- Holds a solenoid valve and a vacuum switch upright at the edge of a chassis plate.
- Datum: z from the chassis's upper face; x from the plane on which the backs of both devices lie, toward the middle of the machine; y from the valve's axis, rearward.
- Valve: M3 screws at y ±8, z 29.5. Its vent, 10 in diameter, runs down at x 12.5, y 0, through an 11.5 hole in the chassis.
- Switch: 28 mm square, centred at y 35, z 83.5, with M3 screws 18 to either side along y. Its setting screw is turned from below, through a 10 mm hole in the chassis at x 20, y 43.
- Chassis threads: M4 at x 33, y -7 and 51.
- The case's wall is 25.5 behind the mounting plane.
- Load: 0.26 kg of devices and light hose pull.
- Dry, 10 to 35 °C; 300 a year.

Two devices on one upright plane and two screws in the floor make an angle: one laser-cut blank with one bend. Galvanised steel of 1.5 mm needs no painting inside the case, and 0.26 kg hardly loads it.

The wall is 78 long and 100 high. That takes all four device screws with at least 5.9 mm of sheet beyond their holes, and backs the whole switch, whose top is at 97.5.

M3 threads cut in 1.5 mm sheet would have three turns, so the wall has 4.2 mm holes for clinch nuts. The devices then screw on from the open side, with no spanner behind.

The foot runs 42 mm inward under the devices, to reach the chassis threads. It therefore needs the chassis's openings too: 11.5 mm for the vent and 10 mm for the screwdriver. The upper corners are rounded at 4 mm.

CAD program (OpenSCAD, mm):

```openscad
// Valve bracket. Origin: the middle of its heel, on the chassis; the foot points along x.
// The brief's datum lies at x 1.5, y -22, z 0 from here. The places below count from the
// machine's middle, front and bench; the modules shift them to this origin.

$fn = 96;

FOOT_H = 9;
STEEL_T = 1.5;  // the bracket's sheet and the case's floor under the chassis; also the inner bend radius
FLOOR_Z = FOOT_H + STEEL_T;
CORNER_R = 4;  // the leg's upper corners
CLEAR_M4 = 4.5;  // ISO 273 clearance hole
CLINCH_HOLE = 4.2;  // M3 clinch nuts
CHASSIS_T = 6;
CHASSIS_Z = FLOOR_Z + CHASSIS_T;
VALVE_WALL_X = -100;  // the bracket's inner face
VALVE_BRACKET_Y = 232;
VALVE_BRACKET_L = 78;
VALVE_BRACKET_H = 100;
VALVE_BRACKET_FOOT = 42;
VALVE_BRACKET_SCREWS = [[-67, 203], [-67, 261]];
VALVE_Y = 210;  // the valve's axis; VALVE_Z is the height of its ports
VALVE_Z = 32;
VALVE_W = 25;
VALVE_HOLES = [[-8, 14], [8, 14]];  // along y and z, from the ports' axis
VALVE_VENT_HOLE = 11.5;
VALVE_X = VALVE_WALL_X + VALVE_W / 2;
SWITCH_Y = 245;
SWITCH_Z = 100;
SWITCH_PITCH = 36;
TRIM_X = -80;
TRIM_Y = SWITCH_Y + 8;
TRIM_HOLE = 10;  // as in the chassis; it passes a screwdriver, but no finger
VALVE_SCREWS = [for (h = VALVE_HOLES) [VALVE_Y + h[0], VALVE_Z + h[1]]];
SWITCH_SCREWS = [for (s = [-1, 1]) [SWITCH_Y + s * SWITCH_PITCH / 2, SWITCH_Z]];

heel = VALVE_WALL_X - STEEL_T;
eps = 0.1;


// A rectangle from the origin, with that corner rounded.
module heel_rectangle(width, height, r) {
    hull() {
        translate([r, r]) circle(r);
        polygon([[width, 0], [width, height], [0, height]]);
    }
}

// A right-angled bend with its outer corner at the origin and an inner radius of one thickness.
module angle_section(foot, leg, t) {
    difference() {
        heel_rectangle(foot, leg, 2 * t);
        translate([t, t]) heel_rectangle(foot, leg, t);
    }
}

// The bracket seen along x, with the leg's top corners rounded.
module leg_outline() {
    hull() {
        for (s = [-1, 1])
            translate([s * (VALVE_BRACKET_L / 2 - CORNER_R), VALVE_BRACKET_H - CORNER_R])
                circle(CORNER_R);
        translate([-VALVE_BRACKET_L / 2, -eps]) square([VALVE_BRACKET_L, 1]);
    }
}

// A hole down through the foot.
module foot_hole(x, y, d) {
    translate([x - heel, y - VALVE_BRACKET_Y, -eps])
        cylinder(d = d, h = STEEL_T + 2 * eps);
}

// A hole through the leg, along x.
module leg_hole(y, z, d) {
    translate([-eps, y - VALVE_BRACKET_Y, z - CHASSIS_Z])
        rotate([0, 90, 0])
            cylinder(d = d, h = STEEL_T + 2 * eps);
}

module bracket() {
    difference() {
        intersection() {
            rotate([90, 0, 0])
                linear_extrude(VALVE_BRACKET_L, center = true)
                    angle_section(VALVE_BRACKET_FOOT, VALVE_BRACKET_H, STEEL_T);
            translate([-eps, 0, 0])
                rotate([90, 0, 90])
                    linear_extrude(VALVE_BRACKET_FOOT + 2 * eps)
                        leg_outline();
        }
        for (p = VALVE_BRACKET_SCREWS)
            foot_hole(p[0], p[1], CLEAR_M4);
        foot_hole(TRIM_X, TRIM_Y, TRIM_HOLE);
        foot_hole(VALVE_X, VALVE_Y, VALVE_VENT_HOLE);
        for (p = concat(VALVE_SCREWS, SWITCH_SCREWS))
            leg_hole(p[0], p[1], CLINCH_HOLE);
    }
}

bracket();
```
